This flange bolts the moving end of a vacuum bellows to a CF63 port; 300 are needed a year. Measured from its sealing face, the knife tip lies 0.65 mm deep on 77.2 mm, with a 20° flank out to an 82.5 mm recess wall; the outside is 114.3 mm and eight M8 bolts sit on 92.2 mm, each pulling 12.5 kN. The port is 17.5 mm thick with plain holes, and bolts can't be fed in from behind it, though nuts can be run on there. A neck, 75.9 mm outside and 72 mm inside, must be joined on vacuum-tight with its end 13 mm behind the face, and a 95 mm collar begins at 30 mm. For fitting, the flange can be drawn back 23 mm from the port. It sees ultra-high vacuum and a 200 °C bake.

The collar blocks the bolts from behind, so they must come in from the side: eight 8.4 mm slots run out to the rim. With its 5.3 mm head against the collar, an M8 × 45 bolt reaches 20.3 mm past the face, inside the 23 mm available.

I make the flange 15 mm thick. With the port and a 6.8 mm nut, that uses 39.3 mm of the bolt. The slots leave only 0.65 mm to the recess wall, and their roots will yield locally at first tightening. That is why I choose 316LN over plain 316L.

The body is turned from hollow bar and the slots are milled straight through. A 76 mm socket, 2 mm deep, locates the neck. The sealing face is turned after the neck is welded, since the weld dishes it. Two opposite grooves between slots lead test helium to the gasket; at 0.5 mm deep they stay above the knife tip.

The model, in build123d:

```python
"""Slotted flange."""

from math import radians, tan
from build123d import *

FLANGE_D = 114.3
FLANGE_T = 15
BORE_D = 72
RECESS_D = 82.5
RECESS_DEPTH = 1.2
KNIFE_D = 77.2
KNIFE_DEPTH = 0.65
KNIFE_FLANK = 20  # degrees, falling outward to the recess wall
KNIFE_BACK = 0.2  # width of the steep inner flank
KNIFE_ROOT_R = 0.2  # where the flank meets the wall: the turning tool's nose
BOLT_CIRCLE = 92.2
BOLTS = 8
BOLT_START = 180 / BOLTS
EDGE = 0.5  # chamfer on turned rims
BREAK = 0.2  # chamfer on the bore's mouth
CORNER_R = 0.5  # turned inside corners
LEAK_DEPTH = 0.5  # two opposite 90 degree grooves lead test helium to the gasket
SLOT_W = 8.4
NEAR_SOCKET = 2
NEAR_LEAK_ANGLE = 45
SOCKET_D = 76  # in the flange's back, for the neck
WALL_DEPTH = KNIFE_DEPTH + (RECESS_D - KNIFE_D) / 2 * tan(radians(KNIFE_FLANK))


def cf63_flange(socket, leak_angle):
    """A flange before its bolt pattern: sealing face on z = 0, socket for the neck in its back."""
    with BuildPart() as flange:
        with BuildSketch(Plane.XZ) as section:
            Polygon((BORE_D / 2, RECESS_DEPTH), (KNIFE_D / 2 - KNIFE_BACK, RECESS_DEPTH), (KNIFE_D / 2, KNIFE_DEPTH),
                    (RECESS_D / 2, WALL_DEPTH), (RECESS_D / 2, 0), (FLANGE_D / 2, 0), (FLANGE_D / 2, FLANGE_T),
                    (SOCKET_D / 2, FLANGE_T), (SOCKET_D / 2, FLANGE_T - socket), (BORE_D / 2, FLANGE_T - socket), align=None)
            fillet(section.vertices().sort_by_distance((RECESS_D / 2, WALL_DEPTH))[0], KNIFE_ROOT_R)
            chamfer(section.vertices().group_by(Axis.X)[-1], EDGE)
            chamfer(section.vertices().sort_by_distance((BORE_D / 2, RECESS_DEPTH))[0], BREAK)
            fillet(section.vertices().sort_by_distance((SOCKET_D / 2, FLANGE_T - socket))[0], CORNER_R)
        revolve(axis=Axis.Z)
        with BuildSketch(Plane.YZ.rotated((0, 0, leak_angle))):
            RegularPolygon(LEAK_DEPTH, 4)
        extrude(amount=FLANGE_D / 2, both=True, mode=Mode.SUBTRACT)
    return flange.part


with BuildPart() as flange:
    add(cf63_flange(NEAR_SOCKET, -NEAR_LEAK_ANGLE))
    with BuildSketch():
        with PolarLocations(FLANGE_D / 2, BOLTS, BOLT_START):
            SlotCenterToCenter(FLANGE_D - BOLT_CIRCLE, SLOT_W)
    extrude(amount=FLANGE_T, mode=Mode.SUBTRACT)

result = flange.part
```
